- The moving part of two helium valves: a bypass that opens against a 25 N spring, and a check valve that opens against 0.6 N.
- Datum: the valve seat, a 45° chamfer in brass from 5 mm down to a 4.5 mm throat. Gas comes up through the throat.
- Above the seat is a 10.5 mm bore. Gas leaves it sideways through a hole centred 8 mm above the seat.
- The spring is 8 mm outside and at least 5.6 mm inside. It presses 15 mm above the seat.
- A fixed ring of 9 mm inside diameter stops the lift at 2.5 mm.
- Back pressure on the closed valve: up to 2.4 MPa, about 42 N.
- It must seal against helium carrying oil mist, and pass at least the throat's 16 mm².
- 600 a year.

With only 0.6 N to close it, the check valve can't rely on force to seal metal on metal. I make the whole poppet of acetal, so its own 45° cone is the soft seal and no separate disc can come loose. Seen along the axis, the chamfer has about 3.7 mm² of contact. Under 42 N of back pressure and the 25 N spring together that is some 18 MPa, which acetal bears.

It has to be guided and still let gas past, so I turn it from 8 mm square bar. Its corners are trimmed to a 10.3 mm circle and slide in the 10.5 mm bore; the four flats leave about 24 mm² free. Flats alone aren't enough, because the gas leaves through a hole on one side. When a flat faces the hole, only its own 6 mm² leads straight there; gas from the other three would have to come over the back and down that same flat, which adds 6 mm² at most. That would make 12 mm² against the 16 needed. So a groove joins the flats, turned to 7.5 mm diameter, from 5 to 12 mm from the body's back. It opens 7 × 1.5 mm each way round, 21 mm² in all, for the 18 mm² that the other three flats bring. At full lift the bypass's hole, 4.5 mm wide and the smaller of the two valves', lies wholly in front of the groove, with 21 mm² open round its rim. The corners still guide at both ends.

The guided body is 13.8 mm long, longer than the bore is wide, so it doesn't tilt and jam. Its corners reach past the 9 mm ring and stop the lift. A 5 mm pilot, 3 mm long, stands on the back and centres the spring. It is all made in one holding, which keeps cone and guide true to each other.

CAD program (OpenSCAD, mm):

```openscad
// Poppet. Square, so that gas passes its flats; its own cone is the soft seal on the narrow brass seat.
// Drawn upside down: z = 0 is the body's back, where the spring presses, and z runs toward the throat. The seat is at z = 15.

$fn = 96;

SEAT_D = 5;
SEAT_Z = 15;
POPPET_AF = 8;
POPPET_D = 10.3;
POPPET_PILOT = [5, 3];
POPPET_GROOVE = [7.5, 5, 12];  // diameter, from, to. It joins the flats, as the gas leaves on one side

POPPET = [
    [POPPET_D, 0],
    [POPPET_D, POPPET_GROOVE[1]],
    [POPPET_GROOVE[0], POPPET_GROOVE[1]],
    [POPPET_GROOVE[0], POPPET_GROOVE[2]],
    [POPPET_D, POPPET_GROOVE[2]],
    [POPPET_D, SEAT_Z - 1.2],
    [POPPET_D - 0.8, SEAT_Z - 0.8],
    [SEAT_D + 1.6, SEAT_Z - 0.8],
    [SEAT_D - 2, SEAT_Z + 1]
];

d = POPPET_PILOT[0];
length = POPPET_PILOT[1];

// A profile of (diameter, z) revolved, from square bar.
module turned(profile, flats) {
    intersection() {
        rotate_extrude()
            polygon([for (p = profile) [p[0] / 2, p[1]]]);
        cube([flats, flats, 120], center = true);
    }
}

turned(concat([[0, -length], [d, -length], [d, 0]], POPPET, [[0, SEAT_Z + 1]]), POPPET_AF);
```
